The right drive wheel of a waiter robot rides on this lever, which rocks 5° each way while the tyre, 64 mm outboard, pushes up with up to 157 N and a spring pushes down with up to 67 N. Taking heights from the floor, lengths from the axle (53 high) and widths from the gearbox's face, it joins the gearbox inboard (80 square, centre 15 above the axle, four M5 at 45° on a 94 circle round that centre); a 42 mm bearing housing that passes through it (four M4 at 45° on a 55 circle round the axle, heads flush under the gearbox); a 10 × 60 shoulder screw 62 behind and 45 high, through a block 51.2 wide over its bushes and centred 26 inboard; and a 23 mm spring round a 10 mm post, 60 ahead, 24 outboard, its foot 41 high. We need 200 a year, for greasy, damp floors.

One 4 mm sheet of S235 can reach all four neighbours if it is folded, so the arm is laser-cut, bent and zinced, with no welds.

The flat cheek carries the gearbox on one side and the bearing housing on the other. Its M4 holes are countersunk to 9.2 mm, so the heads lie under the gearbox.

Behind the pivot a leg folds inward and forward again to make a fork 60 mm wide outside and 52 inside, which fits the shoulder screw and leaves the bushes 0.8 mm of play. The width matters, because the tyre runs 90 mm outboard of the block: the bushes' middles are 41 mm apart, and (157 × 90 − 67 × 50) / 41 puts about 260 N on each, up on the outer and down on the inner. The tyre also pushes 157 − 67 = 90 N harder than the spring. The drive's own weight takes about 25 N of that, and half of the other 65 N on each bush makes about 295 N on the outer and 230 N on the inner. Both pivot holes are drilled and reamed in line after bending.

In front a nose 30 mm wide folds outward under the spring. Its slot, 12 × 14 mm, is longer fore and aft because the nose moves on an arc. At the fold it sees 67 × 20 / 80 = 17 MPa.

CAD program (CadQuery, mm):

```python
"""Right swing arm."""

import math
import cadquery as cq

SIDES = (1, -1)  # left, right
CLEAR = {3: 3.4, 4: 4.5, 5: 5.5, 6: 6.6, 8: 9}  # clearance holes
PIVOT_Y = 62
WHEEL_D = 106
AXLE_Z = WHEEL_D / 2
GEAR_X = 146
GEAR_SQUARE = 80
GEAR_OFFSET = 15
GEAR_PCD = 94
SWING_T = 4
SWING_W = 60
SWING_LEG = 32
SWING_WEB_Y = 82
PIVOT_Z = 45
PIVOT_D = 10
GUIDE_X = 170
GUIDE_Y = -60
GUIDE_D = 10
NOSE_Z = 39
NOSE_W = 30
NOSE_L = 40
NECK_H = 30
HOUSING_D = 42
FLANGE_PCD = 55
SINK_D = 9.2


def pair(middle, apart):
    return [middle + side * apart / 2 for side in SIDES]


def polar(radius, degrees):
    return radius * math.cos(math.radians(degrees)), radius * math.sin(math.radians(degrees))


GEAR_SCREWS = [(x, y + GEAR_OFFSET) for x, y in (polar(GEAR_PCD / 2, a) for a in (45, 135, 225, 315))]
FLANGE_SCREWS = [polar(FLANGE_PCD / 2, a) for a in (45, 135, 225, 315)]


def make_left_swing_arm():
    """Its origin is on the floor under the gearbox's face. A leg folds inward round the pivot block, and the nose outward under the spring."""
    t = SWING_T
    low, high = PIVOT_Z - SWING_LEG / 2, PIVOT_Z + SWING_LEG / 2
    web, ear = SWING_WEB_Y + t, t - SWING_W  # outer faces of the leg
    half, fold, root = GEAR_SQUARE / 2 + 2, NOSE_Z + 2 * t, SWING_WEB_Y - 1.5 * t
    heel, nose = pair(GUIDE_Y, NOSE_W)
    neck, relief = fold + 4, heel + t + 1

    cheek = (
        cq.Workplane("YZ")
        .polyline([
            (nose, neck + NECK_H), (nose, fold), (heel, fold), (heel, neck), (relief, neck), (relief, 23),
            (half, 23), (half + 8, low), (root, low), (root, high), (half + 8, high), (half, high + 8),
            (half, 110), (-half, 110), (-half, neck + NECK_H),
        ])
        .close()
        .extrude(t)
        .edges("|X")
        .filter(lambda e: abs(e.Center().y - root) > 0.1 and abs(e.Center().z - fold) > 0.1)
        .fillet(2)
    )

    # bends have an inner radius of t and an outer one of 2 * t
    leg = (
        cq.Workplane("XY", origin=(0, 0, low))
        .moveTo(t, root - 2)
        .lineTo(t, web - 2 * t)
        .tangentArcPoint((-t, web), relative=False)
        .lineTo(ear + 2 * t, web)
        .tangentArcPoint((ear, web - 2 * t), relative=False)
        .lineTo(ear, PIVOT_Y - 12)
        .lineTo(ear + t, PIVOT_Y - 12)
        .lineTo(ear + t, web - 2 * t)
        .tangentArcPoint((ear + 2 * t, web - t), relative=False)
        .lineTo(-t, web - t)
        .tangentArcPoint((0, web - 2 * t), relative=False)
        .lineTo(0, root - 2)
        .close()
        .extrude(SWING_LEG)
    )

    under = NOSE_Z - t / 2
    tongue = (
        cq.Workplane("XZ", origin=(0, nose, 0))
        .moveTo(0, fold + 2)
        .lineTo(0, under + 2 * t)
        .tangentArcPoint((2 * t, under), relative=False)
        .lineTo(NOSE_L, under)
        .lineTo(NOSE_L, under + t)
        .lineTo(2 * t, under + t)
        .tangentArcPoint((t, under + 2 * t), relative=False)
        .lineTo(t, fold + 2)
        .close()
        .extrude(-NOSE_W)
    )

    bores = (
        cq.Workplane("YZ", origin=(-SWING_W, 0, AXLE_Z))
        .circle((HOUSING_D + 0.3) / 2)
        .pushPoints([(PIVOT_Y, PIVOT_Z - AXLE_Z)])
        .circle(PIVOT_D / 2)
        .pushPoints(GEAR_SCREWS)
        .circle(CLEAR[5] / 2)
        .extrude(2 * SWING_W)
    )
    slot = (
        cq.Workplane("XY", origin=(GUIDE_X - GEAR_X, GUIDE_Y, NOSE_Z))
        .slot2D(GUIDE_D + 4, GUIDE_D + 2, 90)
        .extrude(t, both=True)
    )
    arm = cheek.union(leg).union(tongue).cut(bores).cut(slot)

    # the heads lie under the gearbox
    gear_face = cq.Plane(origin=(0, 0, AXLE_Z), xDir=(0, 1, 0), normal=(-1, 0, 0))
    return (
        cq.Workplane(gear_face)
        .add(arm.val())
        .pushPoints(FLANGE_SCREWS)
        .cskHole(CLEAR[4], SINK_D, 90)
    )


result = make_left_swing_arm().mirror("YZ")
```
